One corner of a rail cart is closed by a removable side panel that also carries a radio antenna. Datum: the seam to the next panel, and the panel's foot.

- Space: from the seam to the cart's end at 733, and up to the edge beam at 266. Keep a 1 mm gap at the seam, shared with the neighbour.
- M6 screws into posts at 16 and 709 along, 25 and 243 up.
- A lifting eye stands just behind, across the cart, at 295 along. Its 40 mm hole is 212 up, and a hook must reach it with the panel on.
- A stop button's well, 78 square, passes through at (571, 134). Its surround, 122 square, has M4 screws at a pitch of 100.
- Antenna: dome 60 across, M12 stem at (665, 220). It needs metal round it as ground plane.
- 50 a year.

The panel keeps dirt off the wheel, and the antenna wants a conducting sheet, so plain 3 mm S235 does both. It is flat, and the laser makes every opening in one pass.

It measures 732.5 x 266, half a millimetre short at the seam. The post holes are 7 mm for M6.

For the crane hook I cut a window 205 wide and 124 deep, open at the top edge and with 12 mm corners. It leaves 87.5 mm on one side of the eye's middle and 117.5 on the other, and its sill lies 50 mm below the eye hole's lower edge.

The well passes through an 88 mm square, 5 mm free all round and still covered by the surround. Its screws get 4.5 mm holes.

The antenna's hole is 12.5 mm. The dome clears the nearest screw head by about 14 mm, and its stem is about 250 mm from the window.

CAD program (FreeCAD, mm):

```python
"""Antenna skirt."""

import FreeCAD as App
import Part
from FreeCAD import Vector

DECK_L = 4000
DECK_T = 8
HEIGHT = 420
OVERHANG = 12
UNDER = HEIGHT - DECK_T
END_Y = DECK_L / 2 - OVERHANG
EDGE_H = 86
EDGE_Z = UNDER - EDGE_H
SKIRT_T, SKIRT_Z, SKIRT_GAP = 3, 60, 1
SKIRT_H = EDGE_Z - SKIRT_Z
POST_Y = END_Y - SKIRT_T
POST_HOLE = 21
SEAM_HOLE = 16
SCREW_ROWS = (85, 303)
SEAM_Y = 1255
WINDOW_Y, WINDOW_W, WINDOW_Z, WINDOW_R = 1565, 205, 202, 12
STOP_Y = 1826
STOP_Z = 194
SURROUND_PITCH = 100
WELL = 78
ANTENNA_INSET = 68
ANTENNA_Z = 280
CLEAR = {3: 3.4, 4: 4.5, 5: 5.5, 6: 6.6, 8: 9, 10: 11, 12: 13}
BOTH = (1, -1)


def grid(pitch, centre=(0, 0)):
    """The corners of a rectangle of holes; two holes where one pitch is 0."""
    return list(dict.fromkeys((centre[0] + i * pitch[0] / 2, centre[1] + j * pitch[1] / 2) for i in BOTH for j in BOTH))


def columns(*stations):
    return [(s, z) for s in stations for z in SCREW_ROWS]


CORNER_SCREWS = columns(SEAM_Y + SEAM_HOLE, POST_Y - POST_HOLE)
SURROUND_SCREWS = grid((SURROUND_PITCH,) * 2, (STOP_Y, STOP_Z))


def stations(datum):
    """Panels are dimensioned from the cart's middle and the floor; their own origin is at the foot of one edge."""
    return Vector(-datum, -SKIRT_Z, 0)


def hole(centre, radius):
    return Part.makeCylinder(radius, 2 * SKIRT_T, Vector(centre[0], centre[1], -SKIRT_T))


def rounded_opening(centre, width, height, radius):
    corner = Vector(centre[0] - width / 2, centre[1] - height / 2, -SKIRT_T)
    box = Part.makeBox(width, height, 2 * SKIRT_T, corner)
    return box.makeFillet(radius, [e for e in box.Edges if e.BoundBox.ZLength > SKIRT_T])


def panel(start, end, screws):
    sheet = Part.makeBox(end - start, SKIRT_H, SKIRT_T, Vector(start, SKIRT_Z, -SKIRT_T / 2))
    return sheet.cut([hole(s, 7 / 2) for s in screws])


def make_corner_skirt():
    part = panel(SEAM_Y + SKIRT_GAP / 2, END_Y, CORNER_SCREWS)
    openings = [
        rounded_opening((WINDOW_Y, EDGE_Z), WINDOW_W, 2 * (EDGE_Z - WINDOW_Z), WINDOW_R),
        rounded_opening((STOP_Y, STOP_Z), WELL + 10, WELL + 10, 4),
    ]
    openings += [hole(s, CLEAR[4] / 2) for s in SURROUND_SCREWS]
    return part.cut(openings)


blank = make_corner_skirt()
datum = SEAM_Y
corner = END_Y

part = blank.cut(hole((corner - ANTENNA_INSET, ANTENNA_Z), 12.5 / 2))

result = part.translated(stations(datum))
Part.show(result)
```
